To keep a hand-turned latch from drifting, a spring must press on its plastic journal, which is 12 mm in diameter with two flats 4.3 mm from the axis, 90° apart, and has about 0.15 mm of play in its bore. Measured from the journal's axis, two ribs 2 mm thick stand with their inner faces 22 mm to either side; each has a slot 2 mm wide and 12.5 mm deep, open at one end, whose outer face lies 4.5 mm from the axis and backs the spring, and there is room for 26 mm to either side and, between the ribs, for 14.6 mm inward from the slots' open end. The latch's grip is 28 mm from the axis and may need at most 30 N, the spring must pass the journal's corners at every turn, and 40,000 are needed a year.

A flat leaf across the two ribs does the job without a bend. It is blanked from hard 301 strip with its length along the grain, then tumbled.

At 0.8 mm thick, its free face would lie 3.7 mm from the axis, so a flat at 4.3 mm bows it 0.6 mm. About 0.45 mm remains once the journal has taken up its play. With 14 mm width and a 44 mm span, 48·E·I·δ/L³ gives some 29 N.

Over a corner the bow grows to 2.15 mm at most, and 6·E·t·δ/L² gives about 1,000 MPa. That needs a hard temper. A 1 mm leaf would reach about 1,400 MPa.

The tabs are 12.5 mm wide to fill the slots and rock freely in them. The middle is 1.5 mm wider and 43.4 mm long, so it sits between the ribs with 0.3 mm at each end and the leaf cannot wander lengthwise.

The part in build123d (millimetres):

```python
"""Detent leaf: x along it from the journal's axis, y inward from the slots' open end, z from one face."""

from build123d import *

ADD = Mode.ADD
PLAY = 0.3
LEAF_SPAN, LEAF_TAB, LEAF_W, LEAF_T, LEAF_STEP = 44, 3, 14, 0.8, 1.5


def rectangle(x0, x1, y0, y1, mode=ADD):
    """A rectangle of the current sketch, between its edges."""
    with Locations(((x0 + x1) / 2, (y0 + y1) / 2)):
        Rectangle(abs(x1 - x0), abs(y1 - y0), mode=mode)


# Flat as blanked; its tabs rock freely on the ribs as the journal bows it, to 1000 MPa at most
with BuildPart() as leaf:
    with BuildSketch() as outline:
        rectangle(PLAY - LEAF_SPAN / 2, LEAF_SPAN / 2 - PLAY, 0, LEAF_W)
        rectangle(-LEAF_SPAN / 2 - LEAF_TAB, LEAF_SPAN / 2 + LEAF_TAB, 0, LEAF_W - LEAF_STEP)
        fillet(outline.vertices(), LEAF_T / 2)
    extrude(amount=LEAF_T)

result = leaf.part
```
